Both front arms of a folding drone swing by hand through 110° about vertical axes 52 mm apart, and one part must hold their upper ends. Take as datum the midpoint between the axes, level with the tops of the frame's four screw posts. The posts are 3.5 mm across, stand at x ±15.5, y ±5.2 and take 1.7 mm tapping screws with 3.2 mm heads. Each arm has a 6.4 mm journal that rises 3 mm above the datum; its hub ends 0.2 mm below. Two 3.5 mm bosses of the hood come down to the datum level at x ±5.8, y 0. Beside each hub, between x 11.5 and 20.7, a sprung plunger slides in an open channel 6 mm wide. Its top lies 5.2 mm below the datum, and it must not jump out. A hard landing pushes a journal sideways with 55 N. The drone is used dry, and 60,000 parts are needed a year.

One plate across both axes fixes their 52 mm spacing in the mould, which two separate caps would leave to the screws. At 60,000 a year it is injection moulded in ABS, parted through the plate.

The plate is 1.4 mm thick. Alone it would press the journal with 55 / (6.4 × 1.4) = 6.1 MPa; collars raise the bearing to 3 mm and bring this down to about 3 MPa. The bores are 6.6 mm, for free turning by hand. Two 1.2 mm ribs run from collar to collar at the same height and stiffen the span.

Under the plate, two ribs over each channel stop 0.15 mm above the plunger, so it slides but can't climb out. Sockets on the posts at y +5.2 locate the part; the other two posts have plain 1.9 mm clearance holes. The hood's bosses pass through 3.9 mm holes.

The model, in FreeCAD:

```python
"""Hinge bridge. Upper bearings of both front arms, and the lids of their plunger channels. The brief's datum lies at (0, -46, 48.8) here."""

import math
import FreeCAD as App
import Part
from FreeCAD import Vector

WALL = 1.2
DRAFT = 0.8
PLAY = 0.2
CLEAR = 1.9
BOSS = 3.6
SPIGOT = 1
SPIGOT_FIT = 0.1
NOSE_FLOOR = 45.3
SHELF = 38.3
HOOD_SCREWS = [(12.6, -66.8, NOSE_FLOOR + WALL), (5.8, -46, 48.8)]  # x, y and the height of each seat
BRIDGE_SCREWS = [(15.5, -51.2), (15.5, -40.8)]
BRIDGE_Z, BRIDGE_T, BRIDGE_COLLAR, BRIDGE_WIDTH = 48.8, 1.4, 3, 16.2
FRONT_PIVOT = (26, -46)
FRONT_HUB_R = 5.3
FRONT_JOURNAL_D = 6.4
NOTCH = 0.9
SPRING_FITTED = 6.5
PLUNGER = 4
PLUNGER_LONG = 3.6
SIDES = (1, -1)


def tan(angle):
    return math.tan(math.radians(angle))


def block(x0, x1, y0, y1, z0, z1):
    """A rib or pad with upright sides."""
    return Part.makeBox(x1 - x0, y1 - y0, z1 - z0, Vector(x0, y0, z0))


def hanging_block(x0, x1, y0, y1, z0, z1, draft):
    """A rib that hangs from z0 and narrows toward z1."""
    (x0, x1), (y0, y1) = sorted((x0, x1)), sorted((y0, y1))
    by = (z0 - z1) * tan(draft)
    wedge = Part.makeWedge(x0, -z0, y0, y0 + by, x0 + by, x1, -z1, y1, y1 - by, x1 - by)
    return wedge.rotated(Vector(0, 0, 0), Vector(1, 0, 0), -90)


def post(x, y, z0, z1, d, seam=0):
    """A boss or hole that is d across, with its seam at the given angle."""
    cylinder = Part.makeCylinder(d / 2, abs(z1 - z0), Vector(x, y, min(z0, z1)))
    if seam:
        cylinder.rotate(Vector(x, y, 0), Vector(0, 0, 1), seam)
    return cylinder


def socket(x, y, z0, z1, d):
    """The seat of a spigot that is d across, with its lead-in."""
    r = (d + SPIGOT_FIT + 0.55) / 2
    lead_in = Part.makeCone(r, r - 0.3, 0.3, Vector(x, y, z0), Vector(0, 0, z1 - z0))
    return post(x, y, z0, z1, d + SPIGOT_FIT).fuse(lead_in)


def collar(x, y, z0, z1, d):
    """A ring on z0 that takes the end of a boss."""
    # the seam lies where the ring runs into the rib beside it
    ring = post(x, y, z0 - math.copysign(0.3, z1 - z0), z1, d + 2.1, seam=-90)
    return ring.cut(socket(x, y, z1, z0, d))


DETENT_LONG = PLUNGER_LONG + SPRING_FITTED - NOTCH  # from a hub's rim to the spring's seat

px, py = FRONT_PIVOT
hub_d = FRONT_JOURNAL_D + 2.2

# plate, with a bar that reaches out to the pivots
plate = block(3 - px, px - 3, py - BRIDGE_WIDTH / 2, py + BRIDGE_WIDTH / 2, BRIDGE_Z, BRIDGE_Z + BRIDGE_T)
plate = plate.makeFillet(3, [e for e in plate.Edges if e.BoundBox.ZLength > BRIDGE_T / 2])
bar = block(-px, px, py - hub_d / 2, py + hub_d / 2, BRIDGE_Z, BRIDGE_Z + BRIDGE_T)
bridge = plate.fuse(bar).removeSplitter()

# ribs along the top
features = [block(2.65 - px, px - 2.65, y - 0.6, y + 0.6, BRIDGE_Z + 0.5, BRIDGE_Z + BRIDGE_COLLAR)
            for y in (py - 2.7, py + 2.7)]

for side in SIDES:
    # channel lid and screw collar below
    features += [hanging_block(side * (px - FRONT_HUB_R - DETENT_LONG + 0.3), side * (px - FRONT_HUB_R - 0.4),
                               py + s * 1.2, py + s * 2.4,
                               BRIDGE_Z + 0.5, SHELF + WALL + PLUNGER + 0.25, DRAFT) for s in SIDES]
    x, y = BRIDGE_SCREWS[1]
    features.append(collar(side * x, y, BRIDGE_Z, BRIDGE_Z - SPIGOT, BOSS - 0.05))
    # pivot bearing, with its seam inside a rib
    features.append(post(side * px, py, BRIDGE_Z, BRIDGE_Z + BRIDGE_COLLAR, hub_d, seam=90 + side * 51))

bridge = bridge.fuse(features).removeSplitter()

holes = [(FRONT_PIVOT, FRONT_JOURNAL_D + PLAY), (HOOD_SCREWS[1][:2], BOSS + 0.3),
         *[(place, CLEAR) for place in BRIDGE_SCREWS]]
bridge = bridge.cut([post(s * x, y, BRIDGE_Z - 1, BRIDGE_Z + BRIDGE_COLLAR + 1, d)
                     for (x, y), d in holes for s in SIDES])

result = bridge.removeSplitter()
Part.show(result)
```
